- Job: the turning foot of a faucet spout. It carries water from the body into a tube and must not leak while swung.
- Datum: the body's top face, z = 0.
- Body socket: bore Ø19, floor at z = -19, mouth opened to Ø20 over 1.5 mm.
- Upper bearing: slit plastic ring, bore Ø16.8, z = 0 to 5, inside a nut with a 20.6 mm hole. The nut passes over the spigot from below.
- Lower bearing: slit plastic ring, bore Ø16.8, outside Ø18.8, 4 mm high, z = -16.5 to -12.5.
- Spout tube: Ø17.46 outside, Ø15.86 inside, half-hard brass that must not be annealed; its end is at z = 6.5.
- Loads: 20.3 N·m bending from the tube; 34.5 bar proof.
- Drinking water, 4 to 60 °C.
- 8,000 yearly.

This is a bar-turned piece in low-lead silicon brass C69300, with a 13 mm bore right through.

The body is Ø18.6, so metal stays off the socket that the seals use, by 0.2 mm when centred; only plastic and rubber touch it. The plastic rings' grooves are Ø16.8 and 0.15 mm wider than the rings. The upper groove sees 20,300 / 299 = 68 MPa; the thinner stub at the shoulder would see 20,300 / 198 = 103 MPa if it carried the bending alone. The foot tapers from 16.5 mm so that the slit rings spring on.

Between the bearings, two grooves of Ø16 × 2.4 mm hold O-rings of 1.8 mm cord, squeezed by 17 % in the 19 mm bore. The plastic rings are taller than these grooves are wide and can't drop into them.

On top, a 16 mm long stub of Ø15.66 enters the tube with a 0.1 mm gap all round for tin-silver solder, which leaves the tube hard. The shoulder matches the tube's outside, so the joint is flush.

The model, in CadQuery:

```python
"""Spigot, along z from its foot, which sits 18.5 mm below the body's top face (the brief's z = 0).

BOSS_Z, BOSS_TOP, SOCKET_Z and SPIGOT_Z are heights in the body, from a level 35 mm below that face.
"""

import cadquery as cq

INCH = 25.4
EDGE = 0.3
GLAND_W = 2.4
GLAND = 3
BOSS_Z = 22
BOSS_TOP = 35
SOCKET_D = 19
SOCKET_Z = 16
WATERWAY = 13
NUT_H = 18
RING_H = BOSS_Z + NUT_H - BOSS_TOP
WEAR_H = 4
RING_BORE, RING_PLAY, RING_FLOAT = 16.8, 0.2, 0.15  # both spring onto the spigot and run on their outsides
SPIGOT_D = SOCKET_D - 2 * RING_PLAY  # the two rings carry it clear of the sealing bore
SPIGOT_Z, SPIGOT_L, WEAR_Z, SPIGOT_GLANDS, STUB_L, SOLDER_GAP = SOCKET_Z + 0.5, 25, 2, (8, 12.4), 16, 0.2
TUBE_D = 11 / 16 * INCH
TUBE_WALL = 0.8
TUBE_BORE = TUBE_D - 2 * TUBE_WALL


def groove(d, z, width):
    return cq.Workplane("XY", origin=(0, 0, z)).circle(d).circle(d / 2).extrude(width)


STUB_D, STUB_TOP = TUBE_BORE - SOLDER_GAP, SPIGOT_L + STUB_L
SPIGOT_OUT = [(RING_BORE - EDGE, 0), (SPIGOT_D, WEAR_Z - 0.5), (SPIGOT_D, SPIGOT_L - 1), (TUBE_D, SPIGOT_L),
              (STUB_D, SPIGOT_L), (STUB_D, STUB_TOP - EDGE), (STUB_D - 2 * EDGE, STUB_TOP)]
SPIGOT_GROOVES = [(RING_BORE, WEAR_Z, WEAR_H + RING_FLOAT), *[(SOCKET_D - GLAND, z, GLAND_W) for z in SPIGOT_GLANDS],
                  (RING_BORE, BOSS_TOP - SPIGOT_Z - RING_FLOAT, RING_H + RING_FLOAT)]

spigot = (
    cq.Workplane("XZ")
    .polyline([(0, 0), *[(d / 2, z) for d, z in SPIGOT_OUT], (0, STUB_TOP)])
    .close()
    .revolve(360, (0, 0, 0), (0, 1, 0))
    .faces(">Z")
    .workplane()
    .hole(WATERWAY)
)
for sizes in SPIGOT_GROOVES:
    spigot = spigot.cut(groove(*sizes))

result = spigot
```
